- A moving arm is pulled along by a toothed belt whose two ends are fixed inside it, one at each end plate. This part holds one belt end; 1,000 are needed a year, two per machine.
- Datum: the belt's middle, at the face where a toothed clamping plate meets the anchor. x runs along the belt, z away from the plate.
- Belt: 6 mm wide; its back stands 0.63 proud of the clamping plate.
- Clamping plate: 20 long, from y = -3.5 to 9.5, with two holes for M3 screws at x = ±6, y = 6.5.
- End plates: one hole for an M4 screw each, along x, at y = 1, z = 6.
- Belt pull: up to 90 N, away from the end plate.
- Room: an idler comes within 28 of the end plate, and a moving block passes at y = 10.

Both belt ends should take the same piece. The M4 thread therefore runs through the whole length, and either end can sit against a plate; no mirrored version is needed.

The block is 22 x 13 x 11. Its width matches the clamping plate and leaves 0.5 to the passing block; its length leaves 6 to the idler. A channel 7 wide and 0.6 deep takes the belt. The belt stands 0.63 high, so the plate squeezes it by 0.03 before metal meets metal, and the teeth cannot climb out.

The belt pulls below the M4 screw, so the anchor pries about its upper edge. The screw sees 90 x 10.7 / 5 = 190 N, which is little for M4. The M3 threads pass 2 beside the M4 thread.

Aluminium is enough at these loads. The block is milled from the belt's side, channel and M3 threads included, then faced; the M4 thread goes in from the end.

The part in FreeCAD (millimetres):

```python
"""Belt anchor."""

import FreeCAD as App
import Part
from FreeCAD import Vector

RIGHT = Vector(1, 0, 0)
UP = Vector(0, 0, 1)

GRIP_ACROSS = (-3.5, 9.5)
GRIP_HOLES = 12
GRIP_OFFSET = 6.5
GRIP_CHANNEL = 0.6
ANCHOR_L, ANCHOR_H, ANCHOR_SCREW_Z = 22, 11, 6

anchor = Part.makeBox(ANCHOR_L, GRIP_ACROSS[1] - GRIP_ACROSS[0], ANCHOR_H,
                      Vector(-ANCHOR_L / 2, GRIP_ACROSS[0], 0))
channel = Part.makeBox(ANCHOR_L, -2 * GRIP_ACROSS[0], GRIP_CHANNEL,
                       Vector(-ANCHOR_L / 2, GRIP_ACROSS[0], 0))

# M3 threads for the grip, M4 thread along the anchor
holes = [Part.makeCylinder(3 / 2, ANCHOR_H, Vector(x, GRIP_OFFSET, 0), UP)
         for x in (-GRIP_HOLES / 2, GRIP_HOLES / 2)]
holes.append(Part.makeCylinder(4 / 2, ANCHOR_L, Vector(-ANCHOR_L / 2, 1, ANCHOR_SCREW_Z), RIGHT))

anchor = anchor.cut(channel)
for hole in holes:
    anchor = anchor.cut(hole)

result = anchor.removeSplitter()
Part.show(result)
```
